A push plate on a piston rod must not turn about that rod. A 10 mm steel guide rod, fixed to the plate, prevents this by sliding through the part wanted here.

The part sits on the back of an iron post. The guide rod runs parallel to that face, 9.5 mm behind it and 23 mm above the table. Measured from the post's outer side, there is room from 52 mm inward to 3 mm outward; the rod's end comes in to that last point. Cutters pass 33 mm behind the face. The post is solid up to 90 mm above the table, but cylinder screws cross it 7 to 16 mm deep, at heights 15 and 71.

The plate pushes with 2.49 kN. Friction of 0.3, acting 22 mm off the piston rod, loads the guide 53 mm away with 310 N. Stroke 75 mm, 200 mm/s, in wood dust. 150 a year.

The guide only has to stop rotation, so a plain drilled block will do. I saw 54 mm off 20 mm square S235 bar, drill it and blacken it.

The bore is 10.5 mm. Half a millimetre of play keeps dust from jamming the rod, and at 53 mm from the piston rod it lets the plate turn by only about a quarter of a degree either way. Over 20 mm of length the load presses with 310 / (10 x 20) = 1.6 MPa. The block ends 1 mm outside the post, so the guide rod fills the bore over the whole stroke.

Two M6 screws hold it, 34 and 56 mm above the table. There their threads pass between the cylinder's screws in the post. That is why the block reaches up to 66 mm while the bore lies near its lower end.

The screws are countersunk, so the back is flat and stays 13 mm clear of the cutters.

The part in FreeCAD (millimetres):

```python
"""Guide block.

The post's outer side is at x = 310 and its back face at y = 260; the table's top is z = 0.
x points outward, y toward the cutters.
"""

import FreeCAD as App
import Part
from FreeCAD import Vector

FOOT_Y = (110, 260)
POST_W = 60
POST_D = 80
GANTRY_Y = FOOT_Y[1] - POST_D / 2
PUSHER_Y, PUSHER_Z = (138, GANTRY_Y), 43
SHOE_AT = (49.5, 9)
GUIDE_ROD_AT = ((34, -14), (SHOE_AT[0], -20))
GUIDE_BORE = 10.5
GUIDE_BLOCK_X, GUIDE_BLOCK_T, GUIDE_BLOCK_Z, GUIDE_BLOCK_HOLES = (291, 311), 20, (12, 66), (34, 56)
CLEAR = {4: 4.5, 5: 5.5, 6: 6.6, 8: 9, 10: 11, 12: 13.5}
RIGHT = Vector(1, 0, 0)
FRONT = Vector(0, -1, 0)


def grid(xs, ys, zs):
    """Every point of these coordinates, each a number or several."""
    xs, ys, zs = (v if isinstance(v, (tuple, list)) else (v,) for v in (xs, ys, zs))
    return [Vector(x, y, z) for x in xs for y in ys for z in zs]


GUIDE_BLOCK_AT = sum(GUIDE_BLOCK_X) / 2, GUIDE_BLOCK_HOLES
GUIDE_BORE_AT = [(y + u, PUSHER_Z + v) for y, (u, v) in zip(PUSHER_Y, GUIDE_ROD_AT)]


def block(xs, ys, zs):
    size = [abs(b - a) for a, b in (xs, ys, zs)]
    return Part.makeBox(*size, Vector(min(xs), min(ys), min(zs)))


def holes(points, way, d, depth):
    return [Part.makeCylinder(d / 2, depth, p, way) for p in points]


def countersinks(points, way, d, depth):
    """For ISO 10642 heads."""
    heads = [Part.makeCone(1.12 * d, d / 2, 0.62 * d, p, way) for p in points]
    return holes(points, way, CLEAR[d], depth) + heads


guide = block(GUIDE_BLOCK_X, (FOOT_Y[1], FOOT_Y[1] + GUIDE_BLOCK_T), GUIDE_BLOCK_Z)
cuts = holes([Vector(GUIDE_BLOCK_X[0], *GUIDE_BORE_AT[1])], RIGHT, GUIDE_BORE, POST_W)
cuts += countersinks(grid(GUIDE_BLOCK_AT[0], FOOT_Y[1] + GUIDE_BLOCK_T, GUIDE_BLOCK_AT[1]), FRONT, 6, GUIDE_BLOCK_T)
for tool in cuts:
    guide = guide.cut(tool)

result = guide.removeSplitter()
Part.show(result)
```
